Small electronic units in a survey drone need a shelf across two frame rails, one ahead of the batteries and one behind, so 300 shelves a year. With x across and y from the aircraft's centre toward that end, the rails offer M4 threads at x = ±126, y = 145 and 190; the front shelf carries a 140 g radio with M3 screws at (±40, 182 ± 24), and the rear one a hub at (±24, 166 ± 15), a receiver at (±24, 214 ± 10) and a 12 mm panel socket at (72, 145). The batteries lift out past y = 126, the shelf goes in through a hatch 300 mm wide with cut corners, and cables have to pass from above to below it.

The load is a 140 g radio or lighter units over a 252 mm span, under bare plugs and cables. An insulating sheet is the natural choice, so I rout 2.5 mm phenolic laminate.

The two shelves differ only in their hole patterns, and these do not collide. I put both patterns and the socket hole in one piece, which then fits front and rear and doubles the batch.

The plate is 270 mm wide and starts at y = 133, 7 mm clear of the battery's path. Its far corners are cut back to a width of 208 mm at y = 233, which follows the hatch.

Two 40 x 40 mm windows at x = ±80 let the cables through. A third window, 34 x 56 mm, lies in the middle between the screws. Corners are rounded to 8 mm. The rail holes are 4.5 mm and the unit holes 3.4 mm, all plain clearance.

The model, in CadQuery:

```python
"""Deck. Across the rails. It has the holes of both ends, so nose and tail take the same piece."""

import cadquery as cq

CLEAR_M3, CLEAR_M4 = 3.4, 4.5
PANEL_THREAD = 12
PANEL_PLAY = 0.25
RAIL_X = 126
DECK_T = 2.5
DECK, DECK_SCREWS = [(135, 133), (135, 196), (104, 233)], (145, 190)  # one half of the tail's deck, and its screws along a rail; the nose has the same
DECK_WINDOWS = [(0, 178, 34, 56), (80, 195, 40, 40)]  # one half: x, y, width, length
LID_SOCKET_AT = (72, 145)
RADIO = (96, 64, 24), (0, -182), (40, 24), [(90, 30), (90, 0)]
SIGNAL_HUB = (70, 46, 14), (0, 166), (24, 15), [(0, -13), (0, 0), (0, 13), (180, -13), (180, 0), (180, 13), (270, -24)]
RECEIVER = (64, 34, 16), (0, 214), (24, 10), [(180, 7)]


def corners(x, y):
    """A place and its mirror images in both axes."""
    return list(dict.fromkeys([(x, y), (-x, y), (-x, -y), (x, -y)]))


def unit_screws(unit):
    _, (x, y), screws, _ = unit
    return [(x + u, y + v) for u, v in corners(*screws)]


UNIT_SCREWS = [at for unit in (RADIO, SIGNAL_HUB, RECEIVER) for at in unit_screws(unit)]

deck = (
    cq.Workplane("XY")
    .polyline(DECK + [(-x, y) for x, y in DECK[::-1]])
    .close()
    .extrude(DECK_T)
    .edges("|Z")
    .fillet(8)
)

for x, y, width, length in DECK_WINDOWS:
    for at in {(x, y), (-x, y)}:
        window = (
            cq.Workplane("XY")
            .center(*at)
            .rect(width, length)
            .extrude(DECK_T)
            .edges("|Z")
            .fillet(8)
        )
        deck = deck.cut(window)

deck = (
    deck.copyWorkplane(cq.Workplane("XY", origin=(0, 0, DECK_T)))
    .pushPoints([(x, abs(y)) for x, y in UNIT_SCREWS])
    .hole(CLEAR_M3)
    .pushPoints([(way * RAIL_X, y) for way in (1, -1) for y in DECK_SCREWS])
    .hole(CLEAR_M4)
    .pushPoints([LID_SOCKET_AT])
    .hole(PANEL_THREAD + PANEL_PLAY)
)

result = deck
```
